When a robot vacuum parks on its emptying station, air and dust pass from its flat sole into ports in the ramp. Each joint must seal by itself.
- Datum: the ramp's surface under the tyres.
- The port is 31 × 27 mm, in the floor of a recess 39.4 × 35.4 mm with 3.2 mm corners. The recess floor is 1 mm above the datum, its brim 3.5 mm.
- The robot's sole comes to rest 4 mm above the datum, after sliding in from the front. Its own opening is 28 × 25 mm.
- Suction: up to 18 kPa, in short bursts.
- The two joints together may carry no more than 10 N of the robot's weight, or it loses grip.
- Hair, grit and damp. Should be replaceable. 400,000 a year.

Between the recess floor and the parked sole there are 3 mm. A foam ring 4 mm thick is squeezed by a quarter there, and stands 1.5 mm above the brim when free, so the sole meets foam and not plastic.

The weight limit asks for soft foam. The ring's area is about 520 mm²; at a pressure of some 5 kPa for this squeeze it takes 2.6 N, or about 5 N for the pair. Solid rubber would hold the robot up.

The ring is 4 mm wide round the 31 × 27 mm port, 39 × 35 mm outside, and drops into the recess with 0.2 mm a side. The recess walls keep it from being dragged along as the sole slides on. The hole is as large as the port, so no edge stands in the dust's way.

It is cut from sheet on a steel-rule die and glued in, and a worn one can be peeled out.

CAD program (build123d, mm):

```python
"""Port seal. Soft foam, which the robot's weight can squeeze.
The origin is the middle of its underside, on the recess floor, 1 mm above the ramp's surface."""

from build123d import *

DRAFT = 0.6
DOCK_PORT_SIZE = (31, 27)
PORT_SEAL_W = 4
PORT_SEAL_T = 4


def rect(x0, x1, y0, y1, r=0):
    with BuildSketch() as sketch:
        with Locations(((x0 + x1) / 2, (y0 + y1) / 2)):
            Rectangle(abs(x1 - x0), abs(y1 - y0))
        if r:
            fillet(sketch.vertices(), r)
    return sketch.sketch


def rects(w, h, *centres, r=0):
    return Sketch([rect(x - w / 2, x + w / 2, y - h / 2, y + h / 2, r).face() for x, y in centres or [(0, 0)]])


def prism(sketch, start, end, draft=None, along="z"):
    """The sketch extruded from start to end, its sides leaning in by the draft; sides up to 3 high have none.
    Along x the sketch is in (y, z), along y in (x, z); a Plane gives any other direction."""
    draft = (DRAFT if abs(end - start) > 3 else 0) if draft is None else draft
    plane, sign = along, 1
    if isinstance(along, str):
        plane, sign = {"x": (Plane.YZ, 1), "y": (Plane.XZ, -1), "z": (Plane.XY, 1)}[along]
    start, end, solids = sign * start, sign * end, []
    for face in sketch.faces():
        solid = Solid.extrude(Pos(0, 0, start) * face, (0, 0, end - start))
        if draft:
            sides = [side for side in solid.faces() if abs(side.normal_at().Z) < 0.5]
            solid = solid.draft(sides, Plane((0, 0, start), z_dir=(0, 0, end - start)), draft)
        solids.append(plane.location * solid)
    return Part(solids)


def pad(*extrusion, **options):
    add(prism(*extrusion, **options))


def port_seal_plan(by=0):
    return rects(*[size + 2 * (PORT_SEAL_W + by) for size in DOCK_PORT_SIZE], r=3 + by)


with BuildPart() as seal:
    pad(port_seal_plan() - rects(*DOCK_PORT_SIZE, r=1.5), 0, PORT_SEAL_T, 0)

result = seal.part
```
